This cross member keeps the head of a model-excavator grapple from swinging on the arm. It spans two plates and is screwed to the arm's flat underside.

- The plates' inner faces are 25 mm apart. Each has a 5 mm round socket, 1 mm deep, with a 3.2 mm hole through its floor.
- An M3x6 cap screw comes through each floor and enters the member by 5 mm.
- With these screws slack, the member must turn in its sockets to meet the arm; tightened, it must stay put.
- Two M3x8 cap screws go through it into the arm, 4.5 mm either side of the middle. They need 3 mm of thread there, and the arm's holes are 4 mm deep.
- The arm pulls or pushes with 270 N, shared by the two screws.
- Outdoor use, wet sand.
- 2,000 a year.

It has to lie flat on the arm yet turn in round sockets, so I start from square bar and turn only the ends. An 8 mm screw with 3 mm in the arm leaves 5 mm for the bar, which is a stock size.

Each cross hole sees 135 N, 8 mm from the plate: 1,080 N mm. A 3.2 mm hole leaves two walls of 0.9 mm, with a section modulus of 1.8 x 25 / 6 = 7.5 mm³. That gives 144 MPa, which drawn 11SMnPb30 steel bears, and this steel also drills and taps cleanly.

The 4.95 mm spigots measure 27 mm over their ends, so they bottom in the sockets. The square part is 24.6 mm long and stays 0.2 mm clear of each plate. Each end has 5.5 mm of full M3 thread; the tap drill runs on into the cross hole. The bar is blackened and oiled. In wet sand that only slows rust, so the bar must be wiped dry and oiled again after such use.

The model, in FreeCAD:

```python
"""Top bar."""

import math
import FreeCAD as App
import Part
from FreeCAD import Vector

LEAD_IN = 0.3           # chamfer at the mouth of a bore, or on the end of a spigot
SLIP = 0.05             # comes off each spigot
M3 = 3
M3_PITCH = 0.5
M3_DRILL = 2.5
M3_CLOSE = 3.2
CAP_THREAD, CAP_DRILL = 5.5, 9      # full thread, and the tap drill with the run-out of DIN 76-1
CAP_TAP = CAP_THREAD + 3 * M3_PITCH     # to the tip of the tap's lead
HEAD_GAP = 25           # between the plates
SOCKET_D, SOCKET_DEPTH = 5, 1       # in the plates' inner faces: the bar's spigots bottom in them
RELIEF = 0.2            # between a spigot's shoulder and the painted face round its socket
MEMBER_L = HEAD_GAP + 2 * SOCKET_DEPTH
BAR_SIDE, BAR_CORNER = 5, 0.4       # stock bar that leaves walls of 0.9 beside the cross holes
BAR_HOLE_PITCH = 9


def spigot(d, length):
    """A plain round about the origin, with a lead-in at each end."""
    round_bar = Part.makeCylinder(d / 2, length, Vector(0, 0, -length / 2))
    return round_bar.makeChamfer(LEAD_IN, [e for e in round_bar.Edges if isinstance(e.Curve, Part.Circle)])


def tapped_ends():
    """The M3 holes in both ends of the bar, to be taken away: thread, tap drill, drill point."""
    r, core, point = M3 / 2, M3_DRILL / 2, M3_DRILL / 2 / math.tan(math.radians(59))
    profile = [(0, 0), (r + 0.1, 0), (r, 0.1), (r, CAP_TAP), (core, CAP_TAP), (core, CAP_DRILL), (0, CAP_DRILL + point), (0, 0)]
    wire = Part.makePolygon([Vector(x, 0, z - MEMBER_L / 2) for x, z in profile])
    hole = Part.Face(wire).revolve(Vector(0, 0, 0), Vector(0, 0, 1), 360)
    return [hole, hole.mirror(Vector(0, 0, 0), Vector(0, 0, 1))]


bar_l = HEAD_GAP - 2 * RELIEF
bar = Part.makeBox(BAR_SIDE, BAR_SIDE, bar_l, Vector(-BAR_SIDE / 2, -BAR_SIDE / 2, -bar_l / 2))
bar = bar.makeFillet(BAR_CORNER, [e for e in bar.Edges if e.BoundBox.ZLength > bar_l / 2])
bar = bar.fuse(spigot(SOCKET_D - SLIP, MEMBER_L)).removeSplitter()
# clearance holes for the lock screws; the tap drills of the ends open into them
for z in (-BAR_HOLE_PITCH / 2, BAR_HOLE_PITCH / 2):
    bar = bar.cut(Part.makeCylinder(M3_CLOSE / 2, BAR_SIDE + 2, Vector(0, -BAR_SIDE / 2 - 1, z), Vector(0, 1, 0)))
for hole in tapped_ends():
    bar = bar.cut(hole)

result = bar.removeSplitter()
Part.show(result)
```
